Two satellite antennas on a drone, 80 g each, need a clear view of the sky, and this part holds one of them up, 300 a year. It stands between two turned end fittings, made to suit it, which each hold 16 mm of its length and put 4 mm of metal under its end; the lower one stands on the top deck, the antenna's foot must be at least 70 mm above blades that sweep 85 mm over the deck, and the antenna's 2.5 mm cable runs up inside. The rotors shake the deck at up to 54 Hz, in all weathers.

The foot has to be at least 155 mm above the deck. I cut the mast to 155 mm; with 4 mm of fitting under each end the antenna stands 163 mm up.

It must be hollow for the cable and stiff enough not to sway with the rotors. I take drawn 6061-T6 tube, 9.525 mm outside with a 1.5 mm wall. Its free middle, 123 mm long, gives about 16 N/mm at the antenna's centre, and with some 90 g on top that makes about 67 Hz, above the rotors' 54 Hz. A flexible deck will lower this, so it is to be tested on the aircraft.

The bore of 6.5 mm passes the 2.5 mm cable with room to pull it through. The tube is sawn square and anodised against weather. It has no holes or threads, because the end fittings do all the joining.

The model, in CadQuery:

```python
"""Mast."""

import cadquery as cq

MAST_D = 9.525
MAST_WALL = 1.5
MAST_L = 155

result = (
    cq.Workplane("XY")
    .circle(MAST_D / 2)
    .circle(MAST_D / 2 - MAST_WALL)
    .extrude(MAST_L)
)
```
